An air valve sits in the wall of a prosthetic socket. This piece holds it from outside and pulls its inner flange against a soft seal.

- Threaded sleeve of the valve: M24 x 1, standing 4.5 mm out of the socket's wall.
- Wall: a flat nylon pad of 39 mm diameter with a 24.4 mm hole, in a clear space 41 mm across.
- A plug with a 22 mm head sits on the sleeve's end and is unscrewed by hand every day. This piece must not come loose with it, or get in the fingers' way.
- The clinic must be able to take it off with a simple tool.
- Trousers rub over it, and sweat and water reach it.
- 1,500 a year.

It is a low round nut, turned from acetal, which sweat doesn't attack and which is kind to the nylon it sits on. At 4.5 mm thick it ends level with the sleeve, so the plug's head stays free for the fingers.

The outside is 37 mm, 2 mm clear all round. That puts about 600 mm² on the pad and spreads the seal's pull over the nylon. The outer edge is rounded by 3 mm so that cloth slides over it.

There are no flats or grips, because a hand that turns the plug should find nothing to turn here. Two holes, 2 mm across and 2 mm deep, take a pin spanner. They lie on a 14.5 mm radius, outside the plug's head, with 1.5 mm of wall left to the thread.

CAD program (build123d, mm):

```python
"""Valve nut."""

from build123d import *

VALVE_D = 37
VALVE_NUT_T = 4.5
VALVE_THREAD = 24


def outline(points, plane=Plane.XZ):
    """A closed face. A third number is the radius of the arc that leads to its point, positive if it runs anticlockwise."""
    with BuildSketch(plane) as sketch:
        with BuildLine():
            for a, b in zip(points, points[1:] + points[:1]):
                if len(b) == 3:
                    RadiusArc(a[:2], b[:2], -b[2])
                else:
                    Line(a[:2], b)
        make_face()
    face = sketch.sketch.face()
    return face if face.normal_at().dot(plane.z_dir) > 0 else -face


VALVE_NUT = [(VALVE_D / 2, 0), (VALVE_D / 2, VALVE_NUT_T - 3), (VALVE_D / 2 - 3, VALVE_NUT_T, 3)]
NUT_KEY_R, NUT_KEY_D, NUT_KEY_DEPTH = 14.5, 2, 2

with BuildPart() as nut:
    revolve(outline(VALVE_NUT + [(VALVE_THREAD / 2, VALVE_NUT_T), (VALVE_THREAD / 2, 0)]))
    with Locations((0, 0, VALVE_NUT_T)), PolarLocations(NUT_KEY_R, 2):  # for a pin spanner
        Hole(NUT_KEY_D / 2, NUT_KEY_DEPTH)

result = nut.part
```
